Main housing of a crane wheel block; 10,000 a year. It stays on the crane when the cover comes off. Datum: axle in the outer side face; x along the rail, y up, z inward.
- Wheel: 150 across, z 9 to 89, faces dished 4.5 deep inside radius 56; open below.
- Bearing: standing inner ring 60 x 22 from z 13.55; 24.5 kN up, or 31.5 together with 5 kN sideways. A 35 mm shaft passes through.
- Carriage at y 85: M12 studs at x ±85, z 21.5 and 76.5, shifting 3 mm, in loose nuts 30 x 35 x 12, threaded 11 from their outer ends; shifted outward, the pair at z 76.5 reaches z 90.5, in pockets in the cover. Four aligning slots 14 x 10, 3.5 deep, at x ±43, z 20.5 and 77.5.
- Cover from z 88: 30 mm spigots, 10 long, round the pins; M8 screws at (±58.5, 69.5), (±77.5, -40).
- Pins 21 F8 at (±87.5, 40); M12 bolts at (±87.5, -20); bracket M8 at (±92, 11); peg holes 9.8 wide, 7.2 deep in the side face at (±97.5, -5).
- Ends at x ±110: M12 bolts at y -37, z 24 and 74, in a bar 71 x 20 x 10; M16 x 1 bush at y 37.5, z 49, ending 11.4 deep, just short of the pin, as its hole opens into the pin bore; 70 kN buffer blow.

The bearing load and the buffer blow call for thick, solid ends, so I pour the body in A356 in a gravity die, age it to T6 and mill the working faces with 1 to 2 mm of stock.

The side wall is 7.4 mm and grows to 11.9 round the hub, where the wheel's dish leaves room. The hub is 59.98 mm for a sliding inner ring, ends at z 31.5, and has a 40 mm opening for the shaft. A 72 mm shoulder stops the ring; a round undercut of 2.5 mm radius eases the root.

Shell cores form the nut channels, 32 x 14 mm under a 6 mm roof. They need no draft, so the nuts seat flat. Stud slots of 13 x 19.5 mm give the 3 mm shift.

The cover's spigots enter seats 10.5 mm deep. A slot in each end at the joint lets a lever start the cover.

The model, in CadQuery:

```python
"""Body."""

import cadquery as cq
import math

LENGTH, WIDTH, TOP, BOTTOM = 220, 98, 85, 53.5
COVER_T = 10
BODY_T = WIDTH - COVER_T
STOCK = 1  # for machining
DRAFT, CORE_DRAFT, LOW_DRAFT = 0.6, 1.5, 2  # the body's outside, which side blocks form; its deep steel cores; all that is shallow
SHELL_L, SHELL_TOP, SHELL_R, EDGE_R = 216, 83.8, 9, 3
PAD_X, PAD_START, PAD_R, PAD_STOCK = 46, 4, 2, 1.8  # raised pads that make the top and end faces
FIELD_W, FIELD_LOW, FIELD_HIGH, FIELD_SINK, FIELD_DRAFT = 132, -29, 55, 0.6, 15  # sunk field between the side pads
GROOVES, GROOVE_PITCH, GROOVE_W, GROOVE_DEPTH = 6, 21.5, 5.5, 1.8
PRY_Y, PRY_H, PRY_W, PRY_DEPTH = 16, 22, 5.5, 8  # slot to lever the cover off
PIN_AT, PIN_D = [(87.5, 40)], 21.03  # 21 F8
SIDE_AT, SIDE_D = [(87.5, -20)], 13
SCREW_AT, BRACKET_AT, SCREW_HOLE = [(58.5, 69.5), (77.5, -40)], [(92, 11)], 9
THROUGH = [(PIN_AT, PIN_D), (SIDE_AT, SIDE_D), (SCREW_AT + BRACKET_AT, SCREW_HOLE)]
PEG_AT, PEG_D, HEX_AF = [(97.5, -5)], 9.8, 14.2
HEX_DEPTH, HEAD_SINK, HEAD_SEAT_D = 7.2, 7.3, 13.5  # cast pockets, and the faced seats of the screw heads in them
STUD_X = 85
STUD_SLOT_Y = 26.75
STUD_SLOT_L = 19.5
STUD_SLOT_W = 13
ALIGN_X, ALIGN_Y, ALIGN_L, ALIGN_W, ALIGN_FLOOR = 43, 28.5, 14, 10, 81.5
END_Y, END_PITCH, END_SLOT_L, END_SLOT_W = -37, 50, 17, 14
BUFFER_Y = 37.5
HUB_BORE, HUB_MOUTH_R, HUB_DRAFT = 40, 5, 2  # opening for the drive shaft, at its inner end
HUB_D, HUB_END, LEAD_IN = 59.98, 31.5, 0.5  # bearing seat 60 g7: the standing inner ring slides on
SHOULDER_D, SHOULDER_Z = 72, 13.55  # the shoulders take up part of the bearings' own end play, so that the balls steady the hubs
UNDERCUT_R, UNDERCUT_DEPTH = 2.5, 1  # a round undercut eases the hub's root
SPIGOT_D = 30
SEAT_DEPTH = 10.5
WALL, HUB_WALL, HUB_WALL_R = 8, 12.5, (55, 63)  # the side walls thicken toward the hubs, into the wheel's dished faces
ROOM_R = 78.5
ROOM_MOUTH = 136
MOUTH_R = 6
BODY_FILLET = 4
FLOOR = 6.5
FLOOR_R = 1
CHANNEL_R = 2
ROOF, CHANNEL_FLOOR, CHANNEL_W = 79, 65, 32  # top channel, parallel to the top face
END_WALL, BAR_ROOM_W, BAR_ROOM_T = 105, 21, 11  # end channel, parallel to the end face
BUSH_D = 16
BUSH_PITCH = 1
COLLAR_SEAT_D = 18
COLLAR_SINK = 1.3
BUSH_TAPPED, BUSH_DRILLED = 13.5, 15.5


def both(points):
    """The places at both ends of the block."""
    return [(side * x, y) for x, y in points for side in (1, -1)]


def facing_out(z):
    """A sketch plane that looks toward the side face."""
    return cq.Plane(origin=(0, 0, z), xDir=(-1, 0, 0), normal=(0, 0, -1))


def slope(length, angle):
    return length * math.tan(math.radians(angle))


def rounded(length, width, radius):
    return cq.Sketch().rect(length, width).vertices().fillet(radius).reset()


def outline(length, top, radius):
    """The housing seen along the axle."""
    return (
        cq.Sketch()
        .push([(0, (top - BOTTOM) / 2)])
        .rect(length, top + BOTTOM)
        .reset()
        .vertices()
        .fillet(radius)
        .reset()
    )


def field():
    """The cross between the side pads."""
    return (
        cq.Sketch()
        .rect(2 * PAD_X, LENGTH)
        .push([(0, (FIELD_LOW + FIELD_HIGH) / 2)])
        .rect(FIELD_W, FIELD_HIGH - FIELD_LOW)
        .reset()
        .clean()
        .vertices()
        .fillet(1.5)
        .reset()
    )


def grooves(length):
    """Six grooves across each end."""
    return (
        cq.Workplane("XY", origin=(0, (TOP - BOTTOM) / 2, PAD_START))
        .rarray(LENGTH + 2 * GROOVE_W - 2 * GROOVE_DEPTH, GROOVE_PITCH, 2, GROOVES)
        .placeSketch(rounded(2 * GROOVE_W, GROOVE_W, GROOVE_DEPTH))
        .extrude(length, taper=DRAFT)
    )


def body_blank(joint):
    """The body's outer form, as cast."""
    shell = (
        cq.Workplane(facing_out(joint))
        .placeSketch(outline(SHELL_L, SHELL_TOP, SHELL_R))
        .extrude(joint + STOCK, taper=DRAFT)
        .faces("<Z")
        .edges()
        .fillet(EDGE_R)
    )
    pads = (
        cq.Workplane(facing_out(joint))
        .placeSketch(
            outline(LENGTH + 2 * PAD_STOCK, TOP + PAD_STOCK, PAD_R + PAD_STOCK)
            .rect(2 * PAD_X, LENGTH, mode="s")
        )
        .extrude(joint - PAD_START, taper=DRAFT)
    )
    return shell.union(pads).cut(grooves(joint))


def hexagon_pockets(places, depth):
    return (
        cq.Workplane("XY", origin=(0, 0, -STOCK))
        .pushPoints(both(places))
        .polygon(6, HEX_AF / math.cos(math.radians(30)))
        .extrude(STOCK + depth, taper=LOW_DRAFT)
    )


def side_hollows():
    """Cast from the side face: sunk field, bracket pockets, peg holes, and the hub's opening with its rounded mouth."""
    mouth = HUB_BORE / 2 + slope(HUB_END, HUB_DRAFT)
    section = (
        cq.Sketch()
        .polygon([
            (0, 0),
            (SHOULDER_D / 2, 0),
            (SHOULDER_D / 2, FIELD_SINK),
            (mouth, FIELD_SINK),
            (HUB_BORE / 2, HUB_END + STOCK),
            (0, HUB_END + STOCK),
            (0, 0),
        ])
        .vertices(cq.selectors.NearestToPointSelector((mouth, FIELD_SINK, 0)))
        .fillet(HUB_MOUTH_R)
        .reset()
    )
    opening = cq.Workplane("XZ").placeSketch(section).revolve(360, (0, 0, 0), (0, 1, 0))
    sunk_field = (
        cq.Workplane("XY", origin=(0, 0, -STOCK))
        .placeSketch(field())
        .extrude(STOCK + FIELD_SINK, taper=FIELD_DRAFT)
    )
    pegs = (
        cq.Workplane("XY", origin=(0, 0, -STOCK))
        .pushPoints(both(PEG_AT))
        .circle(PEG_D / 2)
        .extrude(STOCK + HEX_DEPTH, taper=LOW_DRAFT)
    )
    return opening.union(sunk_field).union(pegs).union(hexagon_pockets(BRACKET_AT, HEX_DEPTH))


def room_section(z, inset):
    """The wheel's room at one height, with rounded corners where the mouth meets the circle."""
    reach = ROOM_R + MOUTH_R
    corner_x = ROOM_MOUTH / 2 + MOUTH_R
    corner_y = -math.sqrt(reach**2 - corner_x**2)
    r, side = ROOM_R - inset, ROOM_MOUTH / 2 - inset
    x, y = corner_x * r / reach, corner_y * r / reach
    return (
        cq.Workplane(facing_out(z))
        .moveTo(-side, inset - reach)
        .lineTo(side, inset - reach)
        .lineTo(side, corner_y)
        .tangentArcPoint((x, y), relative=False)
        .threePointArc((0, r), (-x, y))
        .tangentArcPoint((-side, corner_y), relative=False)
        .close()
        .val()
    )


def room(joint, draft, radius):
    """Cast from the joint face: the wheel's room, open below."""
    sections = [room_section(joint, 0), room_section(WALL, slope(joint - WALL, draft))]
    return cq.Workplane(obj=cq.Solid.makeLoft(sections, True)).faces("<Z").edges().fillet(radius)


def channels(end):
    """Shell cores form the four channels without draft, so that the nuts seat flat and square."""
    top_channels = (
        cq.Workplane("XY", origin=(0, 0, FLOOR))
        .pushPoints(both([(STUD_X, (ROOF + CHANNEL_FLOOR) / 2)]))
        .placeSketch(rounded(CHANNEL_W, ROOF - CHANNEL_FLOOR, CHANNEL_R))
        .extrude(end - FLOOR)
        .faces("<Z")
        .edges()
        .fillet(FLOOR_R)
    )
    end_channels = (
        cq.Workplane("XY", origin=(0, 0, COVER_T))
        .pushPoints(both([(END_WALL - BAR_ROOM_T / 2, END_Y)]))
        .placeSketch(rounded(BAR_ROOM_T, BAR_ROOM_W, CHANNEL_R))
        .extrude(end - COVER_T)
        .faces("<Z")
        .edges()
        .fillet(FLOOR_R)
    )
    return top_channels.union(end_channels)


def hub(joint, draft):
    """As cast, with its shoulder and the thick middle of the side wall, which ends at the housing's underside."""
    shoulder, root = SHOULDER_Z + STOCK, HUB_D / 2 + 1.5 * STOCK
    above_underside = (
        cq.Workplane("YZ")
        .polyline([(slope(joint, draft) - BOTTOM, 0), (-BOTTOM, joint), (TOP, joint), (TOP, 0)])
        .close()
        .extrude(LENGTH / 2, both=True)
    )
    return (
        cq.Workplane("XZ")
        .polyline([
            (0, WALL),
            (HUB_WALL_R[1], WALL),
            (HUB_WALL_R[0], HUB_WALL),
            (SHOULDER_D / 2 + 3, HUB_WALL),
            (SHOULDER_D / 2, shoulder),
            (root, shoulder),
            (root - 0.7, HUB_END + STOCK),
            (0, HUB_END + STOCK),
        ])
        .close()
        .revolve(360, (0, 0, 0), (0, 1, 0))
        .intersect(above_underside)
    )


def body_casting():
    joint = BODY_T + STOCK
    pry_slots = (
        cq.Workplane(facing_out(joint))
        .pushPoints(both([(LENGTH / 2, PRY_Y)]))
        .placeSketch(rounded(2 * PRY_DEPTH, PRY_H, 1.5))
        .extrude(PRY_W + STOCK, taper=LOW_DRAFT)
    )
    return (
        body_blank(joint)
        .cut(room(joint, CORE_DRAFT, BODY_FILLET))
        .cut(channels(joint))
        .cut(pry_slots)
        .union(hub(joint, DRAFT))
        .cut(side_hollows())
        .cut(hexagon_pockets(SCREW_AT, HEAD_SINK - STOCK))
    )


def side_cuts():
    """Machined on body and cover alike: bearing seat and through holes."""
    r, out, root = HUB_D / 2, SHOULDER_D / 2 + 3, SHOULDER_Z - UNDERCUT_DEPTH + UNDERCUT_R
    undercut_end = r + UNDERCUT_R + math.sqrt(UNDERCUT_R**2 - (UNDERCUT_R - UNDERCUT_DEPTH) ** 2)
    cuts = (
        cq.Workplane("XZ")
        .moveTo(0, HUB_END)
        .lineTo(r - LEAD_IN, HUB_END)
        .lineTo(r, HUB_END - LEAD_IN)
        .lineTo(r, root)
        .threePointArc((r + UNDERCUT_R, SHOULDER_Z - UNDERCUT_DEPTH), (undercut_end, SHOULDER_Z))
        .lineTo(out, SHOULDER_Z)
        .lineTo(out, HUB_END + 2 * STOCK)
        .lineTo(0, HUB_END + 2 * STOCK)
        .close()
        .revolve(360, (0, 0, 0), (0, 1, 0))
    )
    for places, d in THROUGH:
        cuts = cuts.union(cq.Workplane("XY").pushPoints(both(places)).circle(d / 2).extrude(WIDTH))
    return cuts


top = cq.Workplane(cq.Plane(origin=(0, TOP, WIDTH / 2), xDir=(1, 0, 0), normal=(0, 1, 0)))
ends = [
    cq.Workplane(cq.Plane(origin=(side * LENGTH / 2, 0, WIDTH / 2), xDir=(0, 0, -side), normal=(side, 0, 0)))
    for side in (1, -1)
]

machined = cq.Workplane("XY", origin=(0, TOP - LENGTH / 2, 0)).box(LENGTH, LENGTH, BODY_T, centered=(True, True, False))
head_seats = cq.Workplane("XY").pushPoints(both(SCREW_AT)).circle(HEAD_SEAT_D / 2).extrude(HEAD_SINK)

body = (
    body_casting()
    .intersect(machined)
    .cut(side_cuts())
    .copyWorkplane(cq.Workplane("XY", origin=(0, 0, BODY_T)))
    .pushPoints(both(PIN_AT))
    .cskHole(SPIGOT_D, SPIGOT_D + 2 * LEAD_IN, 90, SEAT_DEPTH)
    .cut(head_seats)
)
body = (
    body.copyWorkplane(top)
    .rarray(2 * STUD_X, 2 * STUD_SLOT_Y, 2, 2)
    .slot2D(STUD_SLOT_L, STUD_SLOT_W, 90)
    .cutBlind(ROOF - 1 - TOP)
)
body = (
    body.copyWorkplane(top)
    .rarray(2 * ALIGN_X, 2 * ALIGN_Y, 2, 2)
    .slot2D(ALIGN_L, ALIGN_W)
    .cutBlind(ALIGN_FLOOR - TOP)
)
for end in ends:
    body = (
        body.copyWorkplane(end)
        .pushPoints(both([(END_PITCH / 2, END_Y)]))
        .slot2D(END_SLOT_L, END_SLOT_W)
        .cutBlind(END_WALL - 1 - LENGTH / 2)
    )
    body = (
        body.copyWorkplane(end)
        .pushPoints([(0, BUFFER_Y)])
        .cboreHole(BUSH_D - BUSH_PITCH, BUSH_D, BUSH_TAPPED, BUSH_DRILLED)
    )
    body = body.copyWorkplane(end).pushPoints([(0, BUFFER_Y)]).hole(COLLAR_SEAT_D, COLLAR_SINK)

result = body
```
